- Needed: 10 a year, for a talking figure's head, indoors and out of sight.
- Holds a speaker up against the underside of a 6 mm shelf, so that it neither rattles nor leaks sound. Datum: the speaker's axis at the shelf's underside.
- Speaker: 57 mm across its flange. The flange is 0.5 mm sheet under a 1 mm gasket; the basket behind it is under 50 mm across and has vents that must stay open.
- A foam ring 2 mm thick lies between speaker and shelf, to be squeezed by about a third.
- Two M4 × 20 bolts come down through the shelf, 37 mm to either side.
- A bowl's wall passes 36 mm in front of the axis.
- The speaker weighs 50 g.

The foam should be squeezed by a set amount, however hard somebody tightens the bolts. So the clamp is a ring that closes flat against the shelf, with a recess fixing the squeeze.

The recess is 2.85 mm deep: 0.5 mm sheet, 1 mm gasket and 1.35 mm for the foam, which is 2 mm less a third. At 57.4 mm across it also centres the speaker.

Plywood 6 mm thick leaves 3.15 mm under the recess, plenty for a 50 g speaker. The opening is 52 mm, so 2.5 mm of flange rests on wood all round, while basket and vents stay free.

The ring is 66 mm outside, 3 mm clear of the bowl's wall. Two 13 mm ears reach out to the bolts, their inner corners rounded to 4 mm. Recess, holes and outline are all cut from one side on the router.

The model, in CadQuery:

```python
"""Speaker clamp."""

import cadquery as cq

M4_CLEAR = 4.5
WOOD_FIT = 0.2
SOUND_D = 52
SPEAKER_BOLT_X = 37
CLAMP_D, CLAMP_T, CLAMP_EAR_D = 66, 6, 13
FOAM_FITTED = 1.35
SPEAKER_D = 57
SPEAKER_GASKET = 1
SPEAKER_SHEET = 0.5
CLAMP_RECESS_D, CLAMP_RECESS = SPEAKER_D + 2 * WOOD_FIT, FOAM_FITTED + SPEAKER_GASKET + SPEAKER_SHEET

ears = cq.Workplane("XY").slot2D(2 * SPEAKER_BOLT_X + CLAMP_EAR_D, CLAMP_EAR_D).extrude(-CLAMP_T)

clamp = (
    cq.Workplane("XY")
    .circle(CLAMP_D / 2)
    .extrude(-CLAMP_T)
    .union(ears)
    .edges("|Z")
    .filter(lambda e: abs(e.Center().x) < CLAMP_D / 2)
    .fillet(4)
    .faces(">Z")
    .workplane(origin=(0, 0, 0))
    .cboreHole(SOUND_D, CLAMP_RECESS_D, CLAMP_RECESS)
    .pushPoints([(-SPEAKER_BOLT_X, 0), (SPEAKER_BOLT_X, 0)])
    .hole(M4_CLEAR)
)

result = clamp
```
